- The block plugs a server rail's left front end into a rack post, houses the latch that keeps it there, and offers a catch to the server's ear.
- Datum: x = 0 at the front of the 1.5 mm flange it is screwed behind; y = 0 on the post's hole column, positive away from the server; z = 0 at mid-height.
- Post: holes 9.5 mm square or 7.1 mm round at z = ±15.875.
- Latch: a 1.5 mm hook and its button slide 3.1 mm along y, in a space from x = 1.5 to 4.9, against two 2.8 mm coil springs.
- Flange: M3 screws at y = 1.1, z = ±17.6; 1.9 mm locating holes at y = −4.1, z = ±18.9; a 5.4 × 6 mm window at y = −1.5, z = 8.7.
- The ear's latch hooks on from below, 2.5 mm in front of the flange.
- An M5 screw passes at y = 0, z = −9.6, through a tapped collar, 6.5 mm across, that stands 1.2 mm out of the flange's back.
- Loads: 175 N down, with a 30 kg server drawn out 400 mm; 200 N pull through the hook.
- 100,000 a year; height limit 44.45 mm.

Pegs, latch housing and catch in one piece call for a casting. Zinc from a hot-chamber machine suits the small details and the volume.

Each peg starts as a 6.6 mm tip that enters either hole. Behind it a 35° cone leads to a 9 × 9.2 mm step, which fills a square hole. In a round hole the cone itself seats. The pegs are cored from the tip to keep the walls even.

The body is 43 mm high and 5.5 mm thick. The latch channel leaves a 2.1 mm floor, which takes the hook's pull, and a small wall seats the springs. Two cast dowels locate the block, and the M3 screws form their threads in cored holes that run into the roots of the pegs.

The catch stands 7 mm out of the flange, with a ramp and a 2.5 mm barb. The barb would be an undercut, so the room behind it is cored right through the block. Draft is 1° on the main faces.

The part in FreeCAD (millimetres):

```python
"""Left front block. Here y = 0 lies 9.3 mm from the post's hole column, toward the server."""

from math import radians, tan

import FreeCAD as App
import Part
from FreeCAD import Vector

T, R = 1.5, 1  # sheet, inside bend radius
BEND = R + T
PLAY = 0.2  # a side; the hook is greased with lithium grease, NLGI 2
HEIGHT = 43
WIDTH = 16.5
DRAFT = 1
HOLE_PITCH = 15.875
HOLE_Y = 9.3
PEGS = [(HOLE_Y, HOLE_PITCH), (HOLE_Y, -HOLE_PITCH)]
SEAT = 7  # the face that bears on the post; the floor under it takes the hook's pull
STEP_W, STEP_H, STEP_L, PEG, PEG_L = 9, 9.2, 6.4, 6.6, 15  # the step fits the square holes, the tip the round ones
STEP_CONE = 35  # it lifts the rail from the tip onto the step, and seats in a round hole
BLOCK_SCREWS = [(10.4, 17.6), (10.4, -17.6)]
DOWELS = [(5.2, 18.9), (5.2, -18.9)]
DOWEL = 1.6
DOWEL_L = 1.1
M3_CORE, M3_CORE_END, M3_DEPTH = 2.9, 2.74, 8  # cored for DIN 7500 screws, which form their thread in the zinc
SHIPPING = (HOLE_Y, -9.6)
SHIPPING_WAY = 5.6  # the screw has room right through the block
CATCH_AT, CATCH_W, CATCH_H, CATCH_L = (7.8, 8.7), 4.6, 5.4, 7
BARB_X, BARB_H = -2.5, 2.5
STROKE = 3.1
BAR_X, BAR_W = T + PLAY, 3  # the hook's bar in the block
FLOOR = BAR_X + BAR_W + PLAY
BUTTON_END = 19.6
BUTTON_H = 7
EAR_Y, EAR_END, EAR_H = 11.5, 15, 9.2
HOOK_WAY = 4.4
SPRING_D = 2.8
SPRING_Z = 2.4
SPRING_WALL, SPRING_WALL_H = 0.9, 10.2  # it seats the springs, so that the block holds the whole latch
NOTCH = BUTTON_H / 2 + 0.25


def inset(length, draft=DRAFT):
    """What the draft takes off each side over a length."""
    return length * tan(radians(draft))


def cone(r1, r2, length, x=0, at=(0, 0)):
    """A cone along +x, from its r1 end."""
    return Part.makeCone(r1, r2, length, Vector(x, *at), Vector(1, 0, 0))


def wedge(size1, size2, length, x=0, at=(0, 0)):
    """A four-sided block along +x, from its size1 end; sizes are y by z."""
    (w1, h1), (w2, h2) = size1, size2
    shape = Part.makeWedge(-w1 / 2, 0, -h1 / 2, -h2 / 2, -w2 / 2, w1 / 2, length, h1 / 2, h2 / 2, w2 / 2)
    shape.Placement = App.Placement(Vector(x, *at), App.Rotation(Vector(0, 0, 1), -90))
    return shape


def drafted(width, height, length, draft, x=0, at=(0, 0)):
    """A block along +x with the same draft on all four sides."""
    d = 2 * inset(length, draft)
    return wedge((width, height), (width - d, height - d), length, x, at)


def rounded(width, height, r, length):
    """A drafted block along +x with rounded corners."""
    d = inset(length)
    w, h = width - 2 * r, height - 2 * r
    across = wedge((width, h), (width - 2 * d, h), length)
    upright = wedge((w, height), (w, height - 2 * d), length)
    corners = [cone(r, r - d, length, 0, (y, z)) for y in (-w / 2, w / 2) for z in (-h / 2, h / 2)]
    return across.multiFuse([upright] + corners).removeSplitter()


def peg_block(pockets):
    """The body with its two stepped pegs, and the channel that guides and stops the latch."""
    spring_z, ear_z, ear_stop = SPRING_Z + SPRING_D / 2 + PLAY, EAR_H / 2 + PLAY, EAR_Y - STROKE
    step = drafted(STEP_W, STEP_H, STEP_L, DRAFT)
    step = step.makeFillet(2.5, [e for e in step.Edges if 0.01 < e.CenterOfMass.x < STEP_L - 0.01])
    step = step.common(cone(PEG / 2 + inset(STEP_L, STEP_CONE), PEG / 2, STEP_L))
    tip = cone(PEG / 2, PEG / 2 - inset(PEG_L - STEP_L), PEG_L - STEP_L, STEP_L)
    tip = tip.makeFillet(1, [e for e in tip.Edges if e.CenterOfMass.x > PEG_L - 0.01])
    peg = step.fuse(tip)
    peg = peg.cut(cone(1.4 - inset(7, 2 * DRAFT), 1.4, 7, PEG_L - 7))  # cored tip

    block = rounded(WIDTH - BEND, HEIGHT, 1.5, SEAT - T).translated(Vector(T, (BEND + WIDTH) / 2, 0))
    block = block.fuse(drafted(2 * SPRING_WALL, SPRING_WALL_H, SEAT - T, DRAFT, T, (BEND, 0)))
    for y, z in PEGS:
        block = block.fuse(peg.translated(Vector(SEAT, y, z)))

    # channel: springs, ears, button
    for start, end, half in [(BEND, EAR_Y, spring_z), (ear_stop, EAR_END, ear_z), (EAR_Y, BUTTON_END, NOTCH)]:
        block = block.cut(drafted(end - start, 2 * half, FLOOR - T, DRAFT / 2, T, ((start + end) / 2, 0)))
    block = block.cut(drafted(2 * HOOK_WAY, T + 2 * PLAY, SEAT - T, DRAFT / 2, T))  # way for the hook
    for at in pockets:
        block = block.cut(cone(3.5, 3.5 - inset(FLOOR - T, 2 * DRAFT), FLOOR - T, T, at))  # room for the collar
    for at in BLOCK_SCREWS:
        block = block.cut(cone(M3_CORE / 2, M3_CORE_END / 2, M3_DEPTH, T, at))
        block = block.cut(cone(M3_CORE / 2 + 0.5, M3_CORE / 2 - 0.1, 0.6, T, at))
    for at in DOWELS:
        block = block.fuse(Part.makeCylinder(DOWEL / 2, DOWEL_L, Vector(T - DOWEL_L, *at), Vector(1, 0, 0)))
    return block.removeSplitter()


def barb_window():
    """The room behind the catch's barb, cored through the block."""
    at = (CATCH_AT[0], CATCH_AT[1] - (CATCH_H - BARB_H) / 2)
    return drafted(CATCH_W, BARB_H, SEAT - BARB_X, -DRAFT, BARB_X, at)


low = CATCH_AT[1] - CATCH_H / 2
catch = rounded(CATCH_W, CATCH_H, 0.6, CATCH_L + T)  # catch for the latch in the server's ear
catch = catch.rotated(Vector(0, 0, 0), Vector(0, 0, 1), 180).translated(Vector(T, *CATCH_AT))
ramp = Part.Face(
    Part.makePolygon(
        [
            Vector(BARB_X - 0.8, 0, low),
            Vector(-CATCH_L, 0, low + CATCH_H - 1.6),
            Vector(-CATCH_L, 0, low),
            Vector(BARB_X - 0.8, 0, low),
        ]
    )
).extrude(Vector(0, WIDTH, 0))
shipping_way = cone(
    SHIPPING_WAY / 2, SHIPPING_WAY / 2 - inset(SEAT - FLOOR, 2 * DRAFT), SEAT - FLOOR, FLOOR, SHIPPING
)

result = peg_block([SHIPPING]).fuse(catch).cut(ramp).cut(barb_window()).cut(shipping_way).removeSplitter()
Part.show(result)
```
